- This pinion drives the output wheel of a crawler's steering servo and takes the shock when a wheel jams.
- Output wheel: 32 teeth, module 0.5, 20°, profile shift −0.4, face 4.2 mm, axis 10.5 mm away; 375 N on the teeth at stall.
- It turns on a fixed, hardened 2 mm pin (h6), in grease, at up to 175 rpm.
- Datum: a bush face at the pin's upper end. Another gear's end lies 7.4 mm below it; the output wheel spans 3.1 to 7.3 mm.
- A steel wheel, 2.6 mm thick, sits at the upper end and drives it through a hole with ten matching teeth, 5.38 mm across their tips.
- 5,000 needed each year.

Centre distance and wheel leave ten teeth: 2 × 10.5 / 0.5 − 32. So few would be undercut at 20°, and a shift of +0.4 all but removes that.

The root stress at stall is about 375 / (4.2 × 0.5) × 3.5 = 630 MPa, so the piece is 16MnCr5, case hardened after hobbing. Between tooth root and bore 1.07 mm of steel remains.

It is 7.2 mm long, which leaves 0.2 mm of end play. Over the first 2.6 mm the same teeth are turned down from 6.4 to 5.4 mm and pressed into the wheel. The step makes a shoulder for the wheel, and one pass of the hob cuts both lengths.

The bore is 2.02 mm, to run on the pin with little tilt, and has 0.3 mm chamfers at both ends so that the pin finds it.

The model, in CadQuery:

```python
"""Third pinion, built upside down: z = 0 is its upper end, 0.15 mm below the upper bush's face, and z runs down the pin.

The Z_ heights count upward, from the servo's bottom face.
"""

import math
import cadquery as cq

MESH_4 = (10, 32, 0.5, 0.4, 0.025)
PRESSURE_ANGLE = 20


def pinion_of(mesh):
    return dict(teeth=mesh[0], module=mesh[2], shift=mesh[3], backlash=0.0)


def tip_r(gear):
    return gear["module"] * (gear["teeth"] / 2 + 1 + gear["shift"])


THIRD_PINION = pinion_of(MESH_4)
FIRST_FACE, SECOND_FACE, THIRD_FACE, OUTPUT_FACE = 1.0, 1.2, 2.6, 4.2
END_PLAY = 0.05
FACE_GAP = 0.35  # between gears that overlap; their end floats close it by 0.25 at most
Z_FIRST = 23.6  # undersides
Z_SECOND = Z_FIRST + FIRST_FACE + FACE_GAP
Z_THIRD = Z_SECOND + SECOND_FACE + FACE_GAP
Z_OUTPUT = Z_THIRD + END_PLAY
Z_HAT_TOP = Z_OUTPUT + OUTPUT_FACE
Z_GEARS = Z_HAT_TOP + FACE_GAP + THIRD_FACE  # top of the train
THIRD_STUB = (5.4, 4.6)
EDGE, LEAD_IN, WIDE_LEAD_IN = 0.1, 0.2, 0.3  # broken edges; chamfers where walls are thin, and where they are not
GEAR_BORE = 2.02


def turned(points):
    """A round piece, from (radius, z) corners."""
    return cq.Workplane("XZ").polyline(points).close().revolve(360, (0, 0, 0), (0, 1, 0))


def tooth_gaps(length, teeth, module, shift, backlash):
    """The gaps that a hob cuts; one tooth points along +x."""
    alpha, pitch = math.radians(PRESSURE_ANGLE), module * teeth / 2
    base, root, outer = pitch * math.cos(alpha), pitch + module * (shift - 1.25), pitch + module * (shift + 1.05)
    thickness = module * (math.pi / 2 + 2 * shift * math.tan(alpha)) - backlash
    involute = lambda a: math.tan(a) - a

    def flank(r, side):
        half = math.pi / teeth - thickness / (2 * pitch) - involute(alpha) + involute(math.acos(min(base / r, 1)))
        return r * math.cos(half), side * r * math.sin(half)

    radii = [root + (outer - root) * k / 6 for k in range(7)]
    gap = (
        cq.Workplane("XY")
        .moveTo(*flank(root, -1))
        .spline([flank(r, -1) for r in radii[1:]], includeCurrent=True)
        .threePointArc((outer, 0), flank(outer, 1))
        .spline([flank(r, 1) for r in radii[-2::-1]], includeCurrent=True)
        .close()
        .extrude(length)
        .val()
    )
    return (
        cq.Workplane("XY")
        .polarArray(0, 180 / teeth, 360, teeth)
        .eachpoint(lambda loc: gap.moved(loc))
    )


def idler_pinion(gear, stub, stub_length, length):
    """A pinion whose teeth are turned down at z = 0, where they enter the wheel up to the shoulder; the pin finds a lead-in at both ends."""
    bore, r, tip, lead = GEAR_BORE / 2, stub[0] / 2, tip_r(gear), bore_lead(gear)
    blank = turned([(bore + lead, 0), (r - EDGE, 0), (r, EDGE), (r, stub_length), (tip, stub_length), (tip, length - EDGE),
                    (tip - EDGE, length), (bore + lead, length), (bore, length - lead), (bore, lead)])
    return blank.cut(tooth_gaps(length, **gear))


def bore_lead(pinion):
    return WIDE_LEAD_IN if tip_r(pinion) > 3 else LEAD_IN


THIRD_PINION_SIZES = (THIRD_PINION, THIRD_STUB, THIRD_FACE, Z_GEARS - Z_THIRD)

result = idler_pinion(*THIRD_PINION_SIZES)
```
